Two people carry a 30.7 kg busbar cutter by a folding ring on each side. Each ring is welded to a pivot, which is the part wanted here.

- The pivot lies across the gap between two steel plates, 47.6 mm apart and 12 mm thick, and turns in a 6.5 mm hole in each.
- One plate is bolted on after the pivot is in place; nothing else should be needed to hold it.
- The ring is bent from 8 mm stainless rod and touches the pivot at mid-length, where it is TIG-welded.
- It swings through 80° by hand.
- A neighbouring casting leaves a radius of 8 mm free round the axis between the plates.
- One ring may have to take the whole weight, 301 N.
- The tool travels in vans and works in site huts, and the welded joint gets no coating.
- 1,200 pivots a year.

The pivot is a thick bar with a thin trunnion at each end. The shoulders are too large for the 6.5 mm holes, so the plates trap it without clips or nuts.

It is 304 stainless, like the ring, so the two weld readily and need no coating. The body is left at the bar's 14 mm, which gives the 8 mm rod a solid seat and stays 1 mm inside the free radius. Only the ends are turned.

The body is 46.6 mm long, 1 mm less than the gap, so that it turns freely between the plates. The trunnions are 6.2 mm in diameter and 7 mm long, and about 6.5 mm of each lies in its plate.

With the whole weight on one ring, each trunnion takes 150 N, about 3.75 mm from its shoulder: 150 × 3.75 / 23.4 mm³ = 24 MPa. That leaves ample reserve for a jerk.

The part in OpenSCAD (millimetres):

```openscad
// Ring pivot.

$fn = 96;

CHEEK_T = 19.2;
SPACER_T = 9.2;
FACE_Y = SPACER_T / 2 + CHEEK_T;
PIVOT_D = 14;
TRUNNION_D = 6.2;
TRUNNION_L = 7;
PIVOT_L = 2 * FACE_Y - 1;

// The [radius, z] contour of a shaft; a land is diameter, end, chamfer at its start, chamfer at its end.
function steps(start, lands) = [
    for (i = [0 : len(lands) - 1])
        let (
            r = lands[i][0] / 2,
            low = i == 0 ? start : lands[i - 1][1],
            end = lands[i][1],
            first = lands[i][2],
            last = lands[i][3]
        )
        each [
            if (first > 0) [r - first, low],
            [r, low + first],
            [r, end - last],
            if (last > 0) [r - last, end]
        ]
];

// The solid inside a contour about Z.
module turned(contour) {
    rotate_extrude()
        polygon(concat(
            [[0, contour[0][1]]],
            contour,
            [[0, contour[len(contour) - 1][1]]]
        ));
}

PIVOT = steps(-PIVOT_L / 2 - TRUNNION_L, [
    [TRUNNION_D, -PIVOT_L / 2, 0.5, 0],
    [PIVOT_D, PIVOT_L / 2, 0.5, 0.5],
    [TRUNNION_D, PIVOT_L / 2 + TRUNNION_L, 0, 0.5]
]);

turned(PIVOT);
```
